A child wires a solar toy by hand, without tools, and undoes it again for the next model. Your part is the terminal: it joins a lead from the cell, soldered or hooked on inside the housing, to the motor's bare lead outside. Leads are 0.7 mm over the insulation and carry 60 mA at 1 V, so little voltage can be spared.

Datum: an upward-facing shoulder in the plastic housing. Below it a bore of 4.7 mm runs 2.4 mm down to the open air, where at least 6 mm must stand free for fingers. Above it the bore is 5.6 mm, with three ribs that leave 5.42. The cell's back is 8.1 mm above the shoulder and must not be touched.

It goes in from above and must not come out when tugged. Two a toy, 400,000 a year.

A close-wound coil is terminal and clamp in one piece. Bent sideways, its turns open; let go, they pinch the lead. It is coiled from 0.4 mm spring steel and plated for contact.

The stem is 4.6 mm across with 24 turns and passes the lower bore freely. It stands 7.8 mm out of the housing. Half a turn leads out to a head of 5.5 mm, which can't pass the shoulder, so a tug seats it more firmly. The ribs are 0.08 mm tight on the head and keep it from rising.

The head has 17 turns and ends about 0.5 mm under the cell, where the inner lead joins its top coil.

The weak spot is resistance. End to end the wire is 0.6 m long, about 1 Ω if no turns touched, which at 60 mA costs 0.06 V a terminal. At a pitch of 0.42 mm few turns may touch, so the real drop has to be measured.

The part in CadQuery (millimetres):

```python
"""Spring terminal. A close-wound coil that pinches a lead between two turns. Half a turn leads from its stem out to its head.
z = 0 is the stem's lower end, and z points up; the housing's shoulder lies at z = 10.2."""

import math
import cadquery as cq

SPRING_D = 4.6
SPRING_WIRE, SPRING_PITCH, SPRING_TURNS = 0.4, 0.42, 24
SPRING_HEAD_D, SPRING_HEAD_TURNS = 5.5, 17  # its wider head stands on the housing's shoulder, and ends just under the cell
SPRING_R, SPRING_HEAD_R = (SPRING_D - SPRING_WIRE) / 2, (SPRING_HEAD_D - SPRING_WIRE) / 2

start = cq.Vector(SPRING_R, 0, SPRING_WIRE / 2)
lead_r = (SPRING_R + SPRING_HEAD_R) / 2
lead_z = start.z + SPRING_TURNS * SPRING_PITCH
head_z = lead_z + SPRING_PITCH / 2

stem = cq.Wire.makeHelix(SPRING_PITCH, SPRING_TURNS * SPRING_PITCH, SPRING_R, cq.Vector(0, 0, start.z))
lead = cq.Wire.makeHelix(SPRING_PITCH, SPRING_PITCH / 2, lead_r, cq.Vector(SPRING_R - lead_r, 0, lead_z))
head = cq.Wire.makeHelix(
    SPRING_PITCH, SPRING_HEAD_TURNS * SPRING_PITCH, SPRING_HEAD_R, cq.Vector(0, 0, head_z)
).rotate(cq.Vector(0, 0, 0), cq.Vector(0, 0, 1), 180)
path = cq.Wire.assembleEdges(stem.Edges() + lead.Edges() + head.Edges())

spring = (
    cq.Workplane(cq.Plane(start, xDir=(1, 0, 0), normal=(0, 2 * math.pi * SPRING_R, SPRING_PITCH)))
    .circle(SPRING_WIRE / 2)
    .sweep(cq.Workplane(obj=path), isFrenet=True, transition="transformed")
)

result = spring
```
